Inside a toy robot's clear head stands a fixed post that carries the gears. It's in plain view and sealed in, so tooth forces stay under 1 N. 60,000 a year.

Datum: the top of the cone it stands on, on the axis; x across, y back, z up.

- Cone: a spigot 6.3 across and 9 high, with a flat 2.5 in front of the axis. Cemented; it must hold the gears square to the front.
- Two 2.5 mm axles along y, turning, at x ±15.6, z 9.6. Gear hubs begin at y ±10 on both. On the +x axle another wheel fills y 6.8 to 9.8.
- A loose roller, 3.2 bore, at x 0, z 3.3, from y 5.5 to 11.2. The rear gears keep it from sliding off.
- A pin from the knob above ends at z 29.3.

With forces this small the post can match the rest of the head, so it is HIPS, moulded in one piece with all three bearings.

The column is 10 across and 29 high, rounded at the top. A D-shaped bore fits the spigot and its flat, which sets the gears square. It runs 25 deep, so the wall stays near 2 mm instead of a solid 10. Only the rounded top is thicker, 4 mm; it may sink a little there, under the knob's pin.

A bar 2 mm thick carries two bearing tubes, 6.4 across. They end 0.2 short of the gear hubs; the rear one at +x stops at 6.6 to leave room for the extra wheel. Each bore narrows from 2.9 at its mouths to 2.7 in the middle, so the core pins draw out both ways. The roller turns on a 3 mm pin, against a 5 mm shoulder that leaves it 0.15 of play.

CAD program (CadQuery, mm):

```python
"""Head column. It stands still on the cone, and carries the two axles and the roller.

The top of the cone, z = 0 in the brief, is z = 24 here.
"""

from math import radians, sqrt, tan
import cadquery as cq

FRONT = (0, -1, 0)
BACK = (0, 1, 0)
PIN_DRAFT = 0.6
COLUMN_D, COLUMN_FOOT, COLUMN_TOP = 10, 24, 53
STEM_D = 6.3
STEM_FLAT = 2.5
HEAD_M, BIG_TEETH, SMALL_TEETH, HEAD_GEAR_Y, AXLE_Z, AXLE_D = 0.7, 46, 43, 11.5, 33.6, 2.5
AXLE_X = HEAD_M * (BIG_TEETH + SMALL_TEETH) / 4 + 0.05
GREEN_TEETH = 32
ROLLER_TEETH = 16
GREEN_Y = (6.8, 9.8)
ROLLER_Y = (5.5, 11.2)
ROLLER_Z = AXLE_Z - sqrt((HEAD_M * (GREEN_TEETH + ROLLER_TEETH) / 2 + 0.05) ** 2 - AXLE_X**2)


def slope(angle):
    return tan(radians(angle))


def peg(at, way, d, length, draft=PIN_DRAFT):
    """A boss or core pin of diameter d at its root."""
    return cq.Workplane(
        obj=cq.Solid.makeCone(d / 2, d / 2 - length * slope(draft), length, cq.Vector(*at), cq.Vector(*way))
    )


def stem(length, play=0.0):
    """A spigot with a flat toward the front; with play, the column's bore."""
    r, flat = STEM_D / 2 + play, STEM_FLAT + play
    half = sqrt(r**2 - flat**2)
    return (
        cq.Workplane("XY", origin=(0, 0, COLUMN_FOOT))
        .moveTo(-half, -flat)
        .lineTo(half, -flat)
        .threePointArc((0, r), (-half, -flat))
        .close()
        .extrude(length, taper=PIN_DRAFT)
    )


def column_bore():
    return stem(COLUMN_TOP - COLUMN_FOOT - 4, 0.04)


column = (
    cq.Workplane("XY", origin=(0, 0, COLUMN_FOOT))
    .circle(COLUMN_D / 2)
    .extrude(COLUMN_TOP - COLUMN_FOOT)
    .faces(">Z")
    .edges()
    .fillet(4)
)
column = column.union(cq.Workplane("XY").box(2 * AXLE_X, 2, 6).translate((0, 0, AXLE_Z)))
for x, rear in ((-AXLE_X, HEAD_GEAR_Y - 1.7), (AXLE_X, GREEN_Y[0] - 0.2)):
    for way, length in ((FRONT, HEAD_GEAR_Y - 1.7), (BACK, rear)):
        column = column.union(peg((x, 0, AXLE_Z), way, 6.4, length))
        column = column.cut(peg((x, way[1] * length, AXLE_Z), (0, -way[1], 0), AXLE_D + 0.4, length))
column = column.union(peg((0, 3.6, ROLLER_Z), BACK, 5, ROLLER_Y[0] - 3.75))
column = column.union(peg((0, 4, ROLLER_Z), BACK, 3, ROLLER_Y[1] - 4))
column = column.cut(column_bore())

result = column
```
